A soft lithium pouch cell has to lie above a charging board with sharp solder tails. Separate the two, and hold the board down as well, because the charging lead pushes it up from below.

All in mm, z from the pod's underside. The board's top is z=4.8. Five tails stand 0.4 above it, in a row along y at 2.54 pitch, centred at (21.3,−9.4). The cell is 37 x 30 x 5 and spans x −3.5 to 33.5 and y −18 to 12; its last 4 at the low-x end is a protection board, which needs no support. Two posts, 3 across with tops at z=5.4, stand at (24.8,−29.2) and (24.8,15), for 1.4 screws with 2.7 heads. Keep everything under the cell below z=6.8. The cell must be replaceable, and nothing hard may mark it. 2,000 a year.

The pouch needs a flat, hard bed, so the tray is a plain plate, 33 x 30 mm under the foil and 1.6 mm thick. I mould it in PBT-GF30, which is stiff at that thickness.

Over the tails is a closed pocket, 13.6 x 3.4 mm and 0.8 mm deep. It leaves 0.4 mm of air above the solder and 0.8 mm of plastic below the cell. A through slot would leave the pouch without a bed above them.

Two ears, 5.2 mm wide, carry the screws outside the cell's sides, so no screw head lies under the pouch. Each ear is thinned to 1 mm over its post, in a 3.3 mm socket. It sits on the post just as the plate meets the board, so the screws hold the board down but don't surely clamp it: a board that comes 0.1 mm thin can lift by that 0.1 mm. The face that bears the cell is formed by the cavity, so no ejector marks it.

The part in build123d (millimetres):

```python
"""Cell tray. z=0 is its underside, which lies on the board at z=4.8 in the pod; x and y are the pod's."""

from build123d import *

UPWARD = (Align.CENTER, Align.CENTER, Align.MIN)
DRAFT = 2
FIT = 0.15
LEAD_IN = 0.3
PORT_AT = (21.3, -9.4)
BOARD_HOLE_D = 1.8
TRAY_T, EAR_T, EAR_W, TRAY_POST_D, TRAY_POSTS = 1.6, 1, 5.2, 3, ((24.8, -29.2), (24.8, 15))
TRAY_R, POCKET_L, POCKET_W, POCKET_DEPTH = 0.6, 13.6, 3.4, 0.8
CELL_W = 30
CELL_L = 37
CELL_GUARD_L = 4
CELL_END, CELL_Y, CELL_GAP = 33.5, -3, 0.5
BAY = CELL_W / 2 + CELL_GAP

with BuildPart() as tray:
    with BuildSketch() as outline:
        with Locations((CELL_END, CELL_Y)):
            Rectangle(CELL_L - CELL_GUARD_L, CELL_W, align=(Align.MAX, Align.CENTER))
        SlotArc(Edge.make_line(*TRAY_POSTS), EAR_W)
        fillet(outline.vertices().filter_by(lambda v: abs(v.Y - CELL_Y) < BAY), TRAY_R)
    extrude(amount=TRAY_T)
    with BuildSketch():
        with Locations(PORT_AT):
            SlotOverall(POCKET_L, POCKET_W, rotation=90)
    extrude(amount=POCKET_DEPTH, taper=DRAFT, mode=Mode.SUBTRACT)
    with Locations(*TRAY_POSTS):
        Cylinder(TRAY_POST_D / 2 + FIT, TRAY_T - EAR_T, align=UPWARD, mode=Mode.SUBTRACT)
        Cone(TRAY_POST_D / 2 + FIT + LEAD_IN, TRAY_POST_D / 2 + FIT, LEAD_IN, align=UPWARD, mode=Mode.SUBTRACT)
        Cylinder(BOARD_HOLE_D / 2, TRAY_T, align=UPWARD, mode=Mode.SUBTRACT)

result = tray.part
```
